Our small rotary table has T-slots, and this is the nut that goes in them. Four hold down the chuck's backplate and three are supplied loose for clamping work, so at 1,500 tables we need 10,500 a year.

The slot's throat is 8 mm wide and 5 mm deep from the table's face. Below it is a space 13 mm wide and 4.5 high, open at the table's rim. The screws are M6, and those of the backplate reach 8.7 mm below the table's face. Allow 2 kN of pull for each. The nut must not turn when the screw is tightened, nor stand above the table. Users slide it in and out with chips about.

At over ten thousand a year the nut should need little work, so it starts as 12 mm square C45 bar and is turned: the square stays as the head and only the neck is cut. In a 13 mm space the square slides freely but cannot spin.

The head is 3 mm thick. With 2 kN on it, the two strips under the slot's lips, 2 x 12 mm each, press with about 42 MPa. Hardening protects them and the thread from wear.

The round neck is 7.7 mm across, 0.3 under the throat, and rises 3.5 mm. It gives the M6 thread 6.5 mm in all, just over one diameter, and still ends 1.5 mm below the table's face. The backplate's screws pass right through it. The finish is black.

The model, in build123d:

```python
"""T-nut, neck up. z = 0 is the underside of the head, 8 mm below the table's face when the nut is clamped."""

from build123d import *

NUT_W, NUT_T, NUT_CORNER, NUT_NECK, NUT_H = 12, 3, 0.5, 7.7, 6.5
UP = (Align.CENTER, Align.CENTER, Align.MIN)


def rod(d, z0, z1, mode=Mode.ADD):
    with Locations((0, 0, z0)):
        Cylinder(d / 2, z1 - z0, align=UP, mode=mode)


with BuildPart() as nut:
    with BuildSketch():
        RectangleRounded(NUT_W, NUT_W, NUT_CORNER)
    extrude(amount=NUT_T)
    rod(NUT_NECK, NUT_T, NUT_H)
    Hole(6 / 2)

result = nut.part
```
